Connect a robot arm's round end tube to the two cheeks that carry its wrist. Datum: wrist pitch axis; x left, y back along the arm, z up.

- Tube: 65 mm outside, 55 inside, axis at z 20, ending at y 184. It has M5 threads at top and bottom at y 196 and 218.
- Cheeks: inner faces at x ±58, M8 screws at y 201 and 219, z −18 and 58; 10 mm dowels at y 210, z 0 and 40, entering 12 mm.
- With the arm drawn in, a stop ring meets this part at y 229.
- The wrist swings below and ahead within a radius of 163 about the pitch axis.
- From the tube, a cable goes left. Its plug passes a slot in the left cheek, 14 mm along y and 24 along z, with corners of radius 6.5. A thinner cable comes back through the same slot and crosses to the right cheek, in a 13 mm grommet. Both ways lie at y 176, z 20.

The right cheek alone passes on the pitch torque: 315 N m, with peaks of 610. Rain must not enter the tube. 20 a year.

With 2 mm of clearance, the wrist's swing and the stop ring leave y 165 to 229, so the yoke is a block 64 mm long, 116 wide and 96 high. It is milled, since tube, cheeks and cables meet it on different faces, then drilled and anodised.

Torque decides the alloy. At the 610 N m peak, two dowels 40 mm apart take 15 kN each if the screws slip, or 127 MPa on 10 x 12 mm of metal. 7075-T6 has ample reserve for that.

The tube slides 45 mm deep into a 65.1 mm bore and stops on a shoulder. Four M5 screws, with heads sunk 8.5 mm, hold it from above and below. A 55 mm bore goes on to within 3.5 mm of the front face; this thin wall closes the front to rain. Rain could still creep in round the tube, past its screws and between yoke and cheeks, so these joints must be set in sealant, which the design doesn't yet call for.

Between shoulder and wall the tube's cable turns off through a 14 x 24 mm slot on the left, and the thinner one crosses from that slot to a 13 mm hole on the right. Four blind M8 threads in each side hold the cheeks.

The part in build123d (millimetres):

```python
"""Wrist yoke."""

from build123d import *

PITCH = {3: 0.5, 4: 0.7, 5: 0.8, 6: 1, 8: 1.25, 10: 1.5, 12: 1.75}
CLEAR = {3: 3.4, 4: 4.5, 5: 5.5, 6: 6.6, 8: 9, 10: 11}
HEAD = {3: 5.5, 4: 7, 5: 8.5, 6: 10, 8: 13, 10: 16}
TAP_DEPTH = {3: 7, 4: 10, 5: 12, 6: 15, 8: 19, 10: 23}
PRESS = 0.02  # interference of pressed seats; seats, spigots and threads are masked when a piece is coated
UPPER_ARM = 970
INNER_D = 65
TUBE_Z = 15
INNER_Y = (-786, -207)
YOKE_TUBE_SCREWS = (196, 218)
WRIST_DROP = 5
WRIST_CHEEK_X = (58, 112)
YOKE_Y = (165, 229)
YOKE_SCREWS = [(y, z) for y in (201, 219) for z in (-18, 58)]
YOKE_DOWELS = [(210, 0), (210, 40)]
YOKE_GALLERY = (176, TUBE_Z + WRIST_DROP)
PLANES = {"x": Plane.YZ, "y": Plane.XZ, "z": Plane.XY}  # sketches across x are drawn in (y, z), across y in (x, z)
WAYS = {"+x": (1, 0, 0), "-x": (-1, 0, 0), "+y": (0, 1, 0), "-y": (0, -1, 0), "+z": (0, 0, 1), "-z": (0, 0, -1)}
DOWNWARD = (Align.CENTER, Align.CENTER, Align.MAX)


def outline(*points, r=0):
    """A polygon; a third number at a corner is its radius, r that of all others."""
    with BuildSketch() as sketch:
        with BuildLine():
            Polyline(*[p[:2] for p in points], close=True)
        make_face()
        for x, y, radius in [(*p, r)[:3] for p in points]:
            if radius:
                fillet(sketch.vertices().sort_by_distance((x, y, 0))[0], radius)
    return sketch.sketch


def rect(x0, x1, y0, y1, r=0):
    return outline((x0, y0), (x1, y0), (x1, y1), (x0, y1), r=r)


def centred(w, h, r=0, at=(0, 0)):
    return rect(at[0] - w / 2, at[0] + w / 2, at[1] - h / 2, at[1] + h / 2, r)


def pad(sketch, start, end, across="z", mode=Mode.ADD):
    way = Vector(WAYS["+" + across])
    extrude(Pos(way * min(start, end)) * (PLANES[across] * sketch), abs(end - start), dir=way, mode=mode)


def pocket(sketch, start, end, across="z"):
    pad(sketch, start, end, across, Mode.SUBTRACT)


def on(face, level, points=((0, 0),)):
    """Places on a face that looks along "+x" to "-z", each with its z pointing out of the metal."""
    k = "xyz".index(face[1])
    return [Plane((*p[:k], level, *p[k:]), x_dir=(0, 1, 0) if k == 0 else (1, 0, 0), z_dir=WAYS[face]).location for p in points]


def both(axis, level, points=((0, 0),)):
    return on("+" + axis, level, points) + on("-" + axis, -level, points)


def drill(places, d, depth):
    with Locations(*places):
        Cylinder(d / 2, depth, align=DOWNWARD, mode=Mode.SUBTRACT)


def dowel_holes(places, d=10):
    drill(places, d - PRESS, 1.5 * d)
    with Locations(*[at * Pos(0, 0, -1.5 * d) for at in places]):
        Cone(0, 0.48 * d, 0.3 * d, align=DOWNWARD, mode=Mode.SUBTRACT)


def tap(places, m, through=0, depth=0):
    """Tapped holes, through a wall of that thickness or blind."""
    drill(places, m, through or depth or TAP_DEPTH[m])
    if not through:
        drill(places, round(m - PITCH[m] + 0.01, 1), (depth or TAP_DEPTH[m]) + 2 * PITCH[m])


def counterbore(places, m, through, depth=0):
    drill(places, CLEAR[m], through)
    drill(places, HEAD[m] + 1, depth or m + 0.5)


def seat(places, d, depth, lead=0.5):
    """A bore with a lead-in chamfer."""
    drill(places, d, depth)
    with Locations(*places):
        Cone(d / 2, d / 2 + lead, lead, align=DOWNWARD, mode=Mode.SUBTRACT)


def plug_way():
    """The telescope's plug passes through it into the left cheek"""
    return centred(14, 24, 6.5, YOKE_GALLERY)


(front, back), half, z = YOKE_Y, WRIST_CHEEK_X[0], TUBE_Z + WRIST_DROP
with BuildPart() as yoke:
    pad(rect(-half, half, z - 48, z + 48), front, back, "y")
    seat(on("+y", back, [(0, z)]), INNER_D + 0.1, back - INNER_Y[0] - UPPER_ARM)
    drill(on("+y", back, [(0, z)]), INNER_D - 10, back - front - 3.5)
    drill(on("-x", -half, [YOKE_GALLERY]), 13, half)  # cable way to the right cheek
    pocket(plug_way(), 20, half, "x")
    tap(both("x", half, YOKE_SCREWS), 8)
    dowel_holes(both("x", half, YOKE_DOWELS))
    for face, s in (("+z", 1), ("-z", -1)):
        counterbore(on(face, z + s * 48, [(0, y) for y in YOKE_TUBE_SCREWS]), 5, 20, 8.5)

result = yoke.part
```
